A truck's steel rear skirt is cut away at both corners to let in a lamp. Design the piece that holds the lamp there; we need 800 a year.

Measure from the inner face of the skirt's side wall and from the skirt's top edge. The lamp's middle is 65 mm inboard and 45 mm down. Its flat back is 124 mm wide and 72 high, with two M6 threads, 14 mm deep, 35 mm either side of the middle. Its cable leaves from the middle of the back. Lamp and lens weigh 280 g.

The side wall is the only steel to fix to. The cut-away's floor is 90 mm below the top edge, and a plastic cover begins 2 mm above that edge. The hood's wall is 144 mm inboard. A deck begins 28 mm ahead of the lamp's back. Use is indoors, with vibration from driving.

The lamp is light, so this can be a flat plate held by one edge. I take 5 mm S235, laser-cut and welded to the side wall, then painted with the skirt.

At 130 mm wide, the plate backs the whole lamp with 3 mm to spare at each side, and its outer edge meets the wall. At 90 mm high, it fills the cut-away from floor to top edge and gives a 90 mm weld. It stays under the cover.

Two 6.6 mm holes, 70 mm apart, take the lamp's screws from the front. A 14 mm hole between them passes the cable. Plate and screw heads together are 11 mm deep, well short of the deck. No bend is needed.

The part in CadQuery (millimetres):

```python
"""Lamp plate: x from the lamp's middle, y up from the cut-away's floor, z from the plate's front face toward the lamp."""

import cadquery as cq

CLEAR = {3: 3.4, 4: 4.5, 6: 6.6, 8: 9, 10: 11, 12: 13.5, 16: 17.5, 20: 22}  # clearance holes by thread
HALF = 605
SKIRT_T = 15
SKIRT_TOP = 668
LAMP_LOW = 578
LAMP_X = 525
LAMP_SCREWS = [(-35, 45), (35, 45)]
FAN_SHELF_T = 5

plate = (
    cq.Workplane("XY")
    .box(2 * (HALF - SKIRT_T - LAMP_X), SKIRT_TOP - LAMP_LOW, FAN_SHELF_T, centered=(True, False, False))
    .pushPoints(LAMP_SCREWS)
    .circle(CLEAR[6] / 2)
    .cutThruAll()
    .pushPoints([(0, LAMP_SCREWS[0][1])])
    .circle(14 / 2)
    .cutThruAll()
)

result = plate
```
